- Gives a robot's wiring bundle a fixed point. One is used in the base and one in the forearm.
- Seat in both: two M4 threads 14 mm apart, on a flat of 12.2 × 27.2 mm in the base and of 14 × 28 mm, sunk 1 mm into the wall, in the forearm. Distances below are from the line through the threads and from the seat.
- The bundle runs parallel to that line, up to 14 mm thick, with its far side 21 mm from it.
- In the base it is tied 48 mm from the seat. In the forearm it is tied at 21 and 45 mm, on the inner side of a wall 5.5 mm thick at the seat; the seat is on the outer side, beside an opening that reaches from 7 to 26 mm from the line and is 20 mm wide.
- It is held by common cable ties and must survive a 50 N tug during assembly.
- 8,000 a year.

Both places need an arm that stands off the seat, so one L-shaped bracket can serve them. It is stamped and bent from 3 mm S235 and zinc-plated.

The foot is 12 × 26 mm and fits the smaller flat. The 12 mm leg stands 21 mm from the screws and passes the forearm's opening with 2 mm to spare behind it. In the base the foot's underside is on the seat. In the forearm the bracket is turned over and the leg goes in through the wall, which takes 3 mm off the heights: ties at 24 and 48 mm become 21 and 45 mm.

Each tie has two 6 × 3 mm slots, 8 mm apart, so that it can't slide along the leg. A 50 N tug at 48 mm bends the lowest slot, 28 mm below, with 1,400 N mm. On the 6 mm of width left there that is 156 MPa, under the yield of 235.

The model, in build123d:

```python
"""Tie bracket."""

import math
from collections import namedtuple
from build123d import *

DRAFT = 1.5
CLEARANCE = {3: 3.4, 4: 4.5, 5: 5.5, 6: 6.6, 8: 9, 10: 11}


def facing(origin, normal, across=(1, 0, 0)):
    return Plane(origin, across, normal).location


def up(z, x=0, y=0):
    return Pos(x, y, z)


def ahead(x, y=0, z=0):
    return facing((x, y, z), (1, 0, 0), (0, 1, 0))


def spread(at, points):
    return [at * Pos(u, v) for u, v in points]


FLIP = Rot(180, 0, 0)


def rounded(length, width, radius, u=0, v=0):
    """The corners of a rounded rectangle, for outline()."""
    return [(u + a * (length / 2 - radius), v + b * (width / 2 - radius), radius) for a, b in ((1, 1), (-1, 1), (-1, -1), (1, -1))]


def tangents(corners, inset=0):
    """For each corner circle (u, v, r): its centre, its radius and the angles at which an outline comes and goes."""
    rings = [(Vector(u, v), r - inset) for u, v, r in corners]
    normals = [math.atan2((b - a).Y, (b - a).X) - math.acos((ra - rb) / (b - a).length) for (a, ra), (b, rb) in zip(rings, rings[1:] + rings[:1])]
    return [(c, r, normals[k - 1], normals[k]) for k, (c, r) in enumerate(rings)]


def outline(corners, inset=0):
    """A face of lines and arcs round the circles (u, v, r), anticlockwise; a negative r makes a hollow corner."""
    arcs = []
    for centre, r, come, go in tangents(corners, inset):
        turn = (go - come) % math.tau - (math.tau if r < 0 else 0)
        arcs.append([centre + Vector(math.cos(a), math.sin(a)) * r for a in (come, come + turn / 2, go)])
    edges = [e for a, b in zip(arcs, arcs[1:] + arcs[:1]) for e in (Edge.make_three_point_arc(*a), Edge.make_line(a[2], b[0]))]
    return Face(Wire(edges))


def prism(corners, height, inset=0, draft=0):
    """An outline raised from z = 0, narrowing by the draft."""
    face = outline(corners, inset)
    return Solid.extrude_taper(face, (0, 0, height), draft) if draft else Solid.extrude(face, (0, 0, height))


def slope(height, angle=DRAFT):
    return height * math.tan(math.radians(angle))


def peg(at, d, height, draft=0):
    """A cylinder or drafted boss from a place along its z (or back, if height is negative); d holds at the place."""
    at, d2 = (at if height > 0 else at * FLIP), d - 2 * slope(abs(height), draft)
    return at * (Solid.make_cone(d / 2, d2 / 2, abs(height)) if draft else Solid.make_cylinder(d / 2, abs(height)))


def take(*tools):
    add(list(tools), mode=Mode.SUBTRACT)


BRACKET_HOLES = [(0, -7), (0, 7)]
BAR_WIDTH = 12
TIE_SLOT, TIE_PITCH = (6, 3), 8  # slots for cable ties
Bracket = namedtuple("Bracket", "thick foot holes thread reach height ties")
BRACKET = Bracket(3, (12, 26, 3), BRACKET_HOLES, 4, 21, 57, (24, 48))


def bent_angle(back, reach, height, thickness, width, radius):
    """A strip that lies on z = 0 from x = -back, and is bent up round an inside radius to stand at x = reach."""
    with BuildPart() as strip:
        with BuildSketch(Plane.XZ) as section:
            Polygon((-back, 0), (reach + thickness, 0), (reach + thickness, height), (reach, height), (reach, thickness), (-back, thickness), align=None)
            fillet(section.vertices().sort_by_distance((reach, thickness, 0))[0], radius)
            fillet(section.vertices().sort_by_distance((reach + thickness, 0, 0))[0], radius + thickness)
        extrude(amount=width / 2, both=True)
    return strip.part


def tie_slots(b):
    return [z + s * TIE_PITCH / 2 for z in b.ties for s in (-1, 1)]


def extrude_slot(at, length, width, height):
    half = (length - width) / 2
    return at * prism([(half, 0, width / 2), (-half, 0, width / 2)], height)


b = BRACKET

with BuildPart() as bracket:
    add(bent_angle(0, b.reach, b.height, b.thick, BAR_WIDTH, b.thick))
    add(prism(rounded(*b.foot), b.thick))
    take(*[peg(at, CLEARANCE[b.thread], b.thick) for at in spread(up(0), b.holes)])
    take(*[extrude_slot(ahead(b.reach, 0, z), *TIE_SLOT, b.thick) for z in tie_slots(b)])

result = bracket.part
```
